Design the body of a disposable 384-sample storage plate; 500,000 a year. Heights are from the bench, plan positions from the plate's centre.

- Nests and carriers: footprint 127.76 x 85.48 mm, flange top at 2.41 mm, flange at least 1.27 mm wide.
- Grippers, lids and stacking: body above the flange 122.5 to 124.5 x 80.5 to 82.3 mm, top at 14.35 mm. It must also sit on another plate with such a top.
- Pipettes: 24 x 16 wells, pitch 4.5 mm, centred. Each takes 120 µL with 1 mm free above, and at most 5 µL lies below a tip stopped 1 mm off the bottom.
- Sealer: film pressed on with 98 N, closing each well separately.

Wells stay 1 mm clear of the bench at rest. When spun, the full plate presses on a flat carrier floor with 3.8 kN. It sees -80 °C, one autoclaving at 121 °C, water, DMSO and ethanol. Empty mass is 60 g at most. Its orientation must be visible.

Half a million identical blocks of thin-walled cups call for injection moulding. Medical polypropylene withstands the solvents and 121 °C.

Square wells with 3.7 mm mouths, 12 mm deep and tapered 1° a side, hold 137 µL, so 120 µL stands 1.26 mm down. Round ones would hold about 109 µL. A 110° V floor leaves about 3.5 µL under the tip. The underside follows it at 1.1 mm, which keeps the wall even, and ends in flats 1.3 mm up. These settle on the carrier floor in a hard spin and relieve the edge.

A 1.2 mm deck and skirt with sixteen ribs carry the block. The border is hollow, since a solid one would break the mass limit. The well walls rise 0.3 mm above the deck as a sealing grid.

Inside the flange, a recess 0.8 mm deep drops over the plate below and keeps the tips 0.2 mm off a grid of that height. Two cut corners on one long side show orientation. Six gate stubs sit in dents in the flange, below its locating face.

The model, in CadQuery:

```python
"""Plate."""

from math import radians, sin, sqrt, tan
import cadquery as cq

LENGTH, WIDTH, HEIGHT = 127.76, 85.48, 14.35
FLANGE_H, FLANGE_R = 2.41, 3.18
RIM = 1.0  # width of the resting edge
DRAFT, SKIRT_DRAFT, RIB_DRAFT = 1.0, 2.0, 0.5
BODY_L, BODY_W, BODY_R = 123.6, 81.6, 2.3
WALL = 1.2
LAND_H = 0.3  # height of the sealing grid over the deck
LAND_OVERRUN = 1.2  # its bars run so far past the middle of the outer walls
DECK_Z = HEIGHT - LAND_H
EDGE_R = 0.3  # the deck's edge and the stacking step's corner
ROOT_R, SKIRT_ROOT_R = 0.5, 0.7  # at the roots of ribs and block, and of the skirt
CORNER_CUT, LEDGE_Z = 8.0, 7.7  # at both ends of row P
COLUMNS, ROWS, PITCH = 24, 16, 4.5
MOUTH = 3.7
WELL_R = 0.4  # in every wetted corner, against wicking and residue
LAND_W = PITCH - MOUTH
FIELD_L, FIELD_W = COLUMNS * PITCH, ROWS * PITCH
BLOCK_Z, BLOCK_R, BLOCK_WALL = 2.5, 1.5, 1.0
V_ANGLE = 110  # included; a well is 12 deep and holds 137 uL to the brim
FLOOR = 1.1  # even: the underside follows each V
TIP_Z = 1.3  # the flat under each V, which bears on the carrier in a spin
RIB, SIDE_RIBS, END_RIBS = 1.4, 5, 3
SIDE_RIB_PITCH, END_RIB_PITCH = 5 * PITCH, 6 * PITCH
RIB_FOOT, RIB_RAMP = 1.2, 48
GATE_RECESS_R, GATE_RECESS_DEPTH = 7.0, 0.4
GATES = [cq.Location((0, 0, 0), (0, 0, 1), turn) * cq.Location((x, -WIDTH / 2, 0))
         for turn in (0, 180) for x in (-SIDE_RIB_PITCH, SIDE_RIB_PITCH)]
GATES += [cq.Location((0, 0, 0), (0, 0, 1), turn) * cq.Location((0, -LENGTH / 2, 0)) for turn in (90, 270)]
GATE_W, GATE_H, GATE_TRIM = 3.0, 1.0, 0.15  # a gate's stub in each, trimmed under the flange's face
RECESS_H = 0.8  # leaves the tips 0.2 over the land below
RECESS_LEAD = 33  # its whole wall is the lead-in
SLOPE, V_SLOPE = tan(radians(DRAFT)), 1 / tan(radians(V_ANGLE / 2))
SKIRT_SLOPE = tan(radians(SKIRT_DRAFT))
TOP_L, TOP_W = BODY_L - 2 * DECK_Z * SKIRT_SLOPE, BODY_W - 2 * DECK_Z * SKIRT_SLOPE


def rounded(length, width, radius):
    """A sketch of a rectangle with rounded corners."""
    return cq.Sketch().rect(length, width).vertices().fillet(radius)


def hang(outline, top, bottom, draft=DRAFT):
    """A sketch extruded from the height top down to bottom, narrowing by the draft."""
    return (
        cq.Workplane("XY")
        .placeSketch(outline)
        .extrude(top - bottom, taper=draft)
        .mirror("XY", (0, 0, top / 2))
    )


def level(shape, z):
    """The flat face of a part at height z."""
    return shape.faces("|Z").filter(lambda face: abs(face.Center().z - z) < 0.01).val()


def body(inset):
    """The drafted body with its two corner cuts: its outside or, inset by a wall, its hollow."""
    side = CORNER_CUT * sqrt(2) + 2 * inset
    corners = (
        cq.Sketch()
        .push([(-TOP_L / 2, -TOP_W / 2)])
        .rect(2 * side, side, -45)
        .reset()
        .push([(TOP_L / 2, -TOP_W / 2)])
        .rect(2 * side, side, 45)
    )
    return (
        cq.Workplane("XY")
        .placeSketch(rounded(BODY_L - 2 * inset, BODY_W - 2 * inset, BODY_R - inset))
        .extrude(DECK_Z - inset, taper=SKIRT_DRAFT)
        .cut(hang(corners, DECK_Z, LEDGE_Z - inset))
    )


def well():
    """The room in one well: a tapered square ending in four facets, grown by WELL_R to round every corner."""
    apex = BLOCK_Z - PITCH / 2 * V_SLOPE + (FLOOR + WELL_R) / sin(radians(V_ANGLE / 2))
    shoulder, top = apex + PITCH * V_SLOPE, HEIGHT + WELL_R
    side = MOUTH - 2 * WELL_R + 2 * WELL_R * SLOPE
    room = hang(cq.Sketch().rect(side, side), top, BLOCK_Z)
    for plane in ("XZ", "YZ"):
        room = room.intersect(
            cq.Workplane(plane)
            .workplane(offset=-PITCH)
            .polyline([(0, apex), (PITCH, shoulder), (PITCH, top), (-PITCH, top), (-PITCH, shoulder)])
            .close()
            .extrude(2 * PITCH)
        )
    # The outer skin of a shell around the room
    skins = room.solids().val().shell([], WELL_R).Shells()
    return cq.Solid.makeSolid(max(skins, key=lambda skin: skin.Area()))


def pockets():
    """The hollow between skirt and well block, which the ribs part into sixteen pockets."""
    border = 2 * BLOCK_WALL - LAND_W
    block = rounded(FIELD_L + border, FIELD_W + border, BLOCK_R)
    across = cq.Sketch().rarray(SIDE_RIB_PITCH, PITCH, SIDE_RIBS, 1).rect(RIB, WIDTH)
    along = cq.Sketch().rarray(PITCH, END_RIB_PITCH, 1, END_RIBS).rect(LENGTH, RIB)
    top = DECK_Z - WALL

    def is_root(edge):
        """Whether an edge is at the top of a pocket or upright beside a rib."""
        center = edge.Center()
        beside_rib = (abs(center.x) < SIDE_RIB_PITCH * (SIDE_RIBS - 1) / 2 + RIB
                      or abs(center.y) < END_RIB_PITCH * (END_RIBS - 1) / 2 + RIB)
        return center.z > top - 0.01 or (center.z > RECESS_H and beside_rib)

    return (
        body(WALL)
        .cut(hang(block, top, 0))
        .cut(hang(across, top, 0, RIB_DRAFT))
        .cut(hang(along, top, 0, RIB_DRAFT))
        .edges()
        .filter(is_root)
        .fillet(ROOT_R)
    )


# Flange, with the gate recesses and stubs in its sides
gates = cq.Workplane("XY").pushPoints(GATES)
recess = cq.Solid.makeCone(
    GATE_RECESS_R + FLANGE_H * SLOPE, GATE_RECESS_R, FLANGE_H,
    pnt=cq.Vector(0, GATE_RECESS_DEPTH - GATE_RECESS_R, 0),
)
stub = (
    cq.Workplane("XY")
    .box(GATE_W, RIM / 2, GATE_H, centered=(True, False, False))
    .translate((0, GATE_TRIM, FLANGE_H - GATE_H))
    .val()
)
plate = (
    hang(rounded(LENGTH, WIDTH, FLANGE_R), FLANGE_H, 0)
    .cut(gates.eachpoint(lambda loc: recess.moved(loc)))
    .union(gates.eachpoint(lambda loc: stub.moved(loc)))
)

# Skirt and deck, with the ribs and the well block left standing between the pockets
plate = plate.union(body(0)).faces(">Z").edges().fillet(EDGE_R)
plate = plate.newObject(level(plate, FLANGE_H).innerWires()[0].Edges()).fillet(SKIRT_ROOT_R)
plate = plate.cut(pockets())

# Stacking recess, and the ramp from the ribs' feet up to the block
plate = plate.cut(
    cq.Workplane("XY")
    .placeSketch(rounded(LENGTH - 2 * RIM, WIDTH - 2 * RIM, FLANGE_R - RIM))
    .extrude(RECESS_H, taper=RECESS_LEAD)
)
plate = plate.newObject(level(plate, RECESS_H).outerWire().Edges()).fillet(EDGE_R)
plate = plate.cut(
    cq.Workplane("XY", origin=(0, 0, RECESS_H))
    .rect(BODY_L - 2 * (WALL + RIB_FOOT), BODY_W - 2 * (WALL + RIB_FOOT))
    .extrude(BLOCK_Z - RECESS_H, taper=RIB_RAMP)
)

# Raised land for heat-seal film, one bar on each wall
plate = plate.union(
    cq.Workplane("XY", origin=(0, 0, DECK_Z))
    .rect(FIELD_L + LAND_W, FIELD_W + LAND_W)
    .extrude(LAND_H)
    .rarray(PITCH, PITCH, COLUMNS + 1, 1)
    .rect(LAND_W, FIELD_W + 2 * LAND_OVERRUN)
    .extrude(LAND_H)
    .rarray(PITCH, PITCH, 1, ROWS + 1)
    .rect(FIELD_L + 2 * LAND_OVERRUN, LAND_W)
    .extrude(LAND_H)
)

# Wells, each with its V floor hanging under the block
cell = cq.Sketch().rect(PITCH, PITCH)
floor, room = hang(cell, BLOCK_Z, TIP_Z, V_ANGLE / 2).solids().val(), well()
wells = cq.Workplane("XY").rarray(PITCH, PITCH, COLUMNS, ROWS)
plate = (
    plate
    .union(wells.eachpoint(lambda loc: floor.moved(loc)))
    .cut(wells.eachpoint(lambda loc: room.moved(loc)))
)

result = plate
```
